Thin formed covers on an outdoor robot have to be held to its side frames, with nothing showing on the covers' outside. Please design the small part that does it where the cover is nearly square to the frame. Eight go on each robot, 400 a year.

Take the frame's inner face as datum. The frame is 1.9 mm sheet with a 4.5 mm hole, and an M4 screw comes through it from outside. The hole's centre is 20.3 mm below the cover's inner face, measured 7 mm in from the frame. Toward the frame the cover falls by 0.23 mm per mm.

Sponge seals push the cover outward with up to 30 N at each one, all the time. They press mostly on its edge, about 4 mm outside the frame's inner face. Technicians will take the covers off repeatedly over the robot's life.

The screw is undone often, so its thread should be metal; the cover may show nothing, so the block is bonded to it. I sinter it in PA12: 400 small blocks a year fill gaps in a build and need no mould.

It is 14 x 14 mm in plan. The top slopes by 0.23 to lie flat under the cover, with 0.3 mm between them for the adhesive. With its upright edges rounded to 3 mm it still bonds over about 188 mm², so 30 N makes 0.16 MPa in the adhesive on average. But the seals press up to 11 mm off the block's middle: 330 N mm on a section modulus of 413 mm³ adds 0.8 MPa at the edge by the frame. A toughened acrylic adhesive holds several MPa on roughened PA12, so just under 1 MPa leaves room for a push that never rests.

The face toward the frame has a 5.6 mm hole, 9 mm deep, for a heat-set M4 insert. It sits 20 mm under the top and leaves 5 mm of plastic behind it. The block ends 6 mm below the hole's centre, which leaves 3.2 mm of wall around the insert.

CAD program (build123d, mm):

```python
"""Flat lug. Its origin is the middle of its top, with z toward the cover and x toward the frame, whose inner face lies at x = 7."""

from build123d import *

INSERT_HOLE = 5.6
INSERT_DEEP = 9
BOND = 0.1
LUG_SLOPES, LUG_W, LUG_L = {"Sheer lug": 0.82, "Steep lug": 0.67, "Slant lug": 0.4, "Flat lug": 0.23}, 14, 14
LUG_DROPS = {"Sheer lug": 30, "Steep lug": 28, "Slant lug": 22, "Flat lug": 20}


def pins(d, start, end, spots=((0, 0),), plane=Plane.XY, mode=Mode.ADD):
    """Round bosses square to a plane, from one height over it to another."""
    with BuildSketch(plane.offset(min(start, end))) as sketch:
        with Locations(*spots):
            Circle(d / 2)
    extrude(sketch.sketch, abs(end - start), mode=mode)


def holes(d, start, end, spots=((0, 0),), plane=Plane.XY):
    pins(d, start, end, spots, plane, Mode.SUBTRACT)


kind = "Flat lug"

slope, drop, top = LUG_SLOPES[kind], LUG_DROPS[kind], -BOND if kind == "Slant lug" else 0  # only the slant lug's top is lowered, for a thicker bond
with BuildPart() as part:
    with BuildSketch(Plane.XZ):
        Polygon((-LUG_W / 2, -drop - 6), (LUG_W / 2, -drop - 6), (LUG_W / 2, top - slope * LUG_W / 2), (-LUG_W / 2, top + slope * LUG_W / 2), align=None)
    extrude(amount=LUG_L / 2, both=True)
    fillet(part.edges().filter_by(Axis.Z), 3)
    holes(INSERT_HOLE, LUG_W / 2 - INSERT_DEEP, LUG_W / 2, [(0, -drop)], Plane.YZ)

result = part.part
```
